The safety latch of a hoist hook has to snap shut by itself in any position, yet yield to a thumb with no more than 10 N at its end, 70 mm from the pivot. The spring that does this sits on the latch's M5 pivot screw, in the room between a 10 mm thick lug on the hook and the latch's two ears, whose inner faces are 29 mm apart and close in to 27 mm from 7 to 10.5 mm below the pivot. Measured from the pivot with the latch shut, it can push against the hook's neck 9 mm inward and 17 mm down, and against the inside of the latch's back 21 mm outward and 36 mm down. The latch opens 55.8° towards the neck, outdoors, in rain; 6,000 springs are needed a year.

Pushing on one side only would twist the latch, so I wind a double torsion spring from one wire: a loop that bears on the neck, a coil on each side of the lug, and two legs inside the latch. Rain decides the material, stainless spring steel, which as wire is grade 302.

The wire is 1.3 mm and the coils have a 10 mm mean diameter, 5.4 turns each at 1.4 mm pitch. They reach 14 mm from the middle, so they nearly fill the room and centre the latch. The legs turn in by 8° to pass the narrowing ears.

Each coil gives about 140 Nmm per radian. Wound up 48° at fitting, of which some 44° remains after settling, the pair presses with 3 N at the latch's end, rising to 7 N when open. The program draws the spring in place with the latch shut, its legs 35° from the loop. It must be wound with them at 83°, 48° further open and 5.27 turns a coil, or it would lie slack behind the shut latch. Opening winds the coils tighter, the right way to load them. The wire then sees 245 x 32 / (π x 1.3³), about 1,140 MPa, which is high but usable for spring wire.

The part in CadQuery (millimetres):

```python
"""Latch spring. A loop that bears on the hook's neck, a coil on each side of the lug, and two legs that bear inside the latch.

Drawn as fitted, with the latch shut; free, the legs stand 48 degrees further from the loop.
The origin is on the pivot's axis, midway between the ears, with X outward. The loop is drawn straight down, along -Y;
in place the whole spring is turned by loop_angle, which swings the loop in towards the neck.
"""

import math
import cadquery as cq

wire_d, coil_r, coil_pitch, coil_turns = 1.3, 5, 1.4, 5  # the coils fill the room between lug and ears, and centre the latch
loop_l, loop_w, loop_r, loop_angle = 18, 11.6, 2.6, 12.2
leg_l, leg_angle = 41, 22.9
knee_l, toe_angle = 4, 8  # the legs turn in to pass the latch's joggle
coil_angle = 360 * coil_turns + 180 - loop_angle - leg_angle
leg_z = loop_w / 2 + coil_pitch * coil_angle / 360

loop = cq.Wire.makePolygon(
    [cq.Vector(-coil_r, -loop_l, 0), cq.Vector(-coil_r, -loop_l, loop_w / 2), cq.Vector(-coil_r, 0, loop_w / 2)]
).fillet(loop_r)
coil = cq.Wire.makeHelix(coil_pitch, leg_z - loop_w / 2, coil_r, lefthand=True).moved(
    cq.Location((0, 0, loop_w / 2), (0, 0, 1), 180)
)
toe = math.radians(toe_angle)
knee = cq.Vector(0, knee_l, 0)
leg = (
    cq.Wire.makePolygon(
        [cq.Vector(0, 0, 0), knee, knee + cq.Vector(0, math.cos(toe), -math.sin(toe)) * (leg_l - knee_l)]
    )
    .fillet(loop_r)
    .moved(cq.Location(coil.endPoint().toTuple(), (0, 0, 1), -coil_angle))
)
path = cq.Workplane(obj=cq.Wire.assembleEdges([*loop.Edges(), *coil.Edges(), *leg.Edges()]))

spring = (
    cq.Workplane("XY", origin=(-coil_r, -loop_l, 0))
    .circle(wire_d / 2)
    .sweep(path, isFrenet=True, transition="transformed")
    .mirror("XY", union=True)
)

result = spring
```
